A drone's rotor motor runs on two 6901 bearings (12 x 24 x 6 mm), and we need the piece that sets their inner rings apart.

Datum is the upper face of the lower bearing. The upper bearing starts 12 mm above it. The inner rings are 15.8 mm outside. A sleeve of 21 mm bore already stands between the outer rings and does not turn. The shaft is 12 mm, with a 0.5 mm chamfer on its end, and is pushed in last, when nobody can see or reach the piece.

An M5 screw in the shaft's end clamps the inner rings through it; reckon with 3 kN. It turns with the shaft at up to 4,400 rpm, behind the bearings' seals. We build 1,600 motors a year.

Two things matter here: the clamp force must pass through the inner rings only, and the shaft must find the hole blind.

It is turned from 6061-T6 bar in one chucking. The length is 12 mm, to match the fixed sleeve, so the screw can be tightened solid without loading the balls sideways. Each end is 15.5 mm in diameter for 3 mm, just inside the ring's 15.8 mm, so it can't rub on a seal. With a 12.1 mm bore the end face is 74 mm², and 3 kN gives 41 MPa, easy for this alloy.

The middle 6 mm swells to a collar of 20.4 mm. Before the shaft is in, that collar lets the spacer drop only 0.3 mm off centre inside the 21 mm sleeve. The shaft's 0.5 mm chamfer still enters and lifts it true. In use the collar clears the sleeve by the same 0.3 mm.

The model, in CadQuery:

```python
"""Shaft spacer. Z runs up along the shaft; the lower bearing's upper face, the brief's datum, lies at Z = 33."""

import cadquery as cq

MOUNT_TOP = 27
TOWER_TOP = 53
TOWER_LIP = 2
BEARING_BORE = 12
BEARING_W = 6
BEARING_LAND = 21
BELL_BOSS_D = 15.5


def turned(profile):
    """Half section about Z from (diameter, z) corners."""
    return cq.Workplane("XZ").polyline([(d / 2, z) for d, z in profile]).close()


UPPER_BEARING_Z = TOWER_TOP - TOWER_LIP - BEARING_W
SPACER_Z = MOUNT_TOP + BEARING_W
SHAFT_SPACER_BORE, SHAFT_SPACER_COLLAR, SHAFT_SPACER_END = BEARING_BORE + 0.1, BEARING_LAND - 0.6, 3
SHAFT_SPACER_OUTSIDE = [(BELL_BOSS_D, UPPER_BEARING_Z), (BELL_BOSS_D, UPPER_BEARING_Z - SHAFT_SPACER_END), (SHAFT_SPACER_COLLAR, UPPER_BEARING_Z - SHAFT_SPACER_END),
                        (SHAFT_SPACER_COLLAR, SPACER_Z + SHAFT_SPACER_END), (BELL_BOSS_D, SPACER_Z + SHAFT_SPACER_END), (BELL_BOSS_D, SPACER_Z)]

spacer = turned([(SHAFT_SPACER_BORE, UPPER_BEARING_Z), *SHAFT_SPACER_OUTSIDE, (SHAFT_SPACER_BORE, SPACER_Z)]).revolve(360, (0, 0), (0, 1))

result = spacer
```
